- Carries two upright rods, which steady a paste syringe beside a valve's motor. It can be turned and locked by hand key.
- Datum: motor axis (y back), heights from the top of the valve body on which the part rests.
- It holds on to a round aluminium flange, 24.97 diameter and 11 high. A 25 mm motor tube continues above, fitted later.
- Rods: 3.5 diameter, their lower ends ground to 3.53 for a press fit, at x ±7.5, y −24.5, standing upright. The clip that they carry has play for a small change in their spacing.
- Syringe barrel: up to 26 diameter, axis at y −40.5. It must not be touched.
- Load: about 2 N sideways on the rods, 57 above their sockets, from paste and robot motion.
- 600 a year; indoors, wiped with alcohol.

The load is light, so the shape follows from the grip and the rods' straightness. The part is milled from 6061 block, bored to 25 mm and then slit 1 mm wide at the front. One M3 screw closes the slit on the flange. This leaves no mark and allows any angle.

The ring is 30 mm square and 9.5 mm high, 1.5 mm short of the flange's top, so the motor tube seats on the flange and not on the clamp.

In front a lug 21 mm wide rises to 18.5 mm. It gives each rod a reamed socket 10 mm deep, nearly three diameters, which keeps a press-fitted rod upright. The slit passes between the rods, so they move together slightly as the screw closes; the clip's play allows for it.

The lug's front is hollowed to a 13.1 mm radius about the syringe's axis, which leaves 0.1 mm round the largest barrel. The screw's head is sunk into the side.

The model, in OpenSCAD:

```openscad
// Support clamp.

$fn = 96;
eps = 0.01;

LEAD_IN = 0.3;  // chamfer on pilots and seats
// M3 pinch screw
PITCH = 0.5;
CLEAR = 3.4;
COUNTERBORE = 6;
SCREW_D = 3;
SYRINGE_Y = -40.5;  // the syringe's axis
CLAMP_W = 30;
CLAMP_H = 9.5;
CLAMP_R = 4;
SLIT = 1;
PINCH_TAP = 6.5;
LUG_W = 21;
LUG_FRONT = -27.6;
LUG_BACK = -19.3;
LUG_H = 18.5;
LUG_R = 2.3;
LUG_ROOT_R = 2.1;
LUG_STEP = 0.4;
LUG_STEP_H = 5.5;
PINCH_Y = -16.6;
PINCH_H = 4.7;
PINCH_X = 6.5;
RODS = [[-7.5, -24.5], [7.5, -24.5]];
ROD_D = 3.5;
ROD_DEPTH = 10;
CLIP_BORE = 26.2;
TUBE_D = 25;

module on_right(x, y, z) {
    translate([x, y, z]) rotate([0, 90, 0]) children();
}

// A hole down from the origin, with a lead-in chamfer if mouth is given.
module hole(d, depth, mouth = 0) {
    translate([0, 0, -depth]) cylinder(d = d, h = depth + eps);
    if (mouth > 0)
        translate([0, 0, -mouth])
            cylinder(r1 = d / 2, r2 = d / 2 + mouth + eps, h = mouth + eps);
}

// How deep the tap drill goes for a blind thread.
function core_depth(depth) = depth + 2 * PITCH;

module tapped(depth) {
    hole(SCREW_D, depth);
    hole(SCREW_D - PITCH, core_depth(depth));
}

function pilot_drill(d) = d - 0.2;

// Reamed to depth; the pilot drill goes a little further.
module dowel_hole(d, depth) {
    hole(d, depth, LEAD_IN);
    hole(pilot_drill(d), depth + 0.6);
}

module clamp_plan() {
    half = CLAMP_W / 2;
    lug = LUG_W / 2;
    difference() {
        // rounds the roots of the lug
        offset(r = -LUG_ROOT_R) offset(delta = LUG_ROOT_R) union() {
            hull() for (s = [-1, 1]) {
                translate([s * (half - CLAMP_R), half - CLAMP_R]) circle(CLAMP_R);
                translate([s * (half - LUG_R), -half + LUG_R]) circle(LUG_R);
            }
            hull() {
                for (s = [-1, 1])
                    translate([s * (lug - LUG_R), LUG_FRONT + LUG_R]) circle(LUG_R);
                translate([-lug, -half]) square([LUG_W, half]);
            }
        }
        translate([0, SYRINGE_Y]) circle(d = CLIP_BORE);
    }
}

difference() {
    linear_extrude(LUG_H) clamp_plan();

    // clamp top, behind the lug
    translate([-CLAMP_W, LUG_BACK, CLAMP_H])
        cube([2 * CLAMP_W, 2 * CLAMP_W, LUG_H]);
    // step in the lug's front
    translate([-CLAMP_W / 2, LUG_FRONT + LUG_STEP - CLAMP_W, LUG_H - LUG_STEP_H])
        cube([CLAMP_W, CLAMP_W, LUG_STEP_H + eps]);

    // tube
    rotate([180, 0, 0]) hole(TUBE_D, CLAMP_H + eps, LEAD_IN);

    // rods
    for (p = RODS)
        translate([p[0], p[1], LUG_H]) dowel_hole(ROD_D, ROD_DEPTH);

    // pinch screw
    on_right(CLAMP_W / 2, PINCH_Y, PINCH_H) hole(COUNTERBORE, CLAMP_W / 2 - PINCH_X);
    on_right(PINCH_X, PINCH_Y, PINCH_H) hole(CLEAR, PINCH_X);
    on_right(0, PINCH_Y, PINCH_H) tapped(PINCH_TAP);

    // slit
    translate([-SLIT / 2, -CLAMP_W, -eps]) cube([SLIT, CLAMP_W, LUG_H + 2 * eps]);
}
```
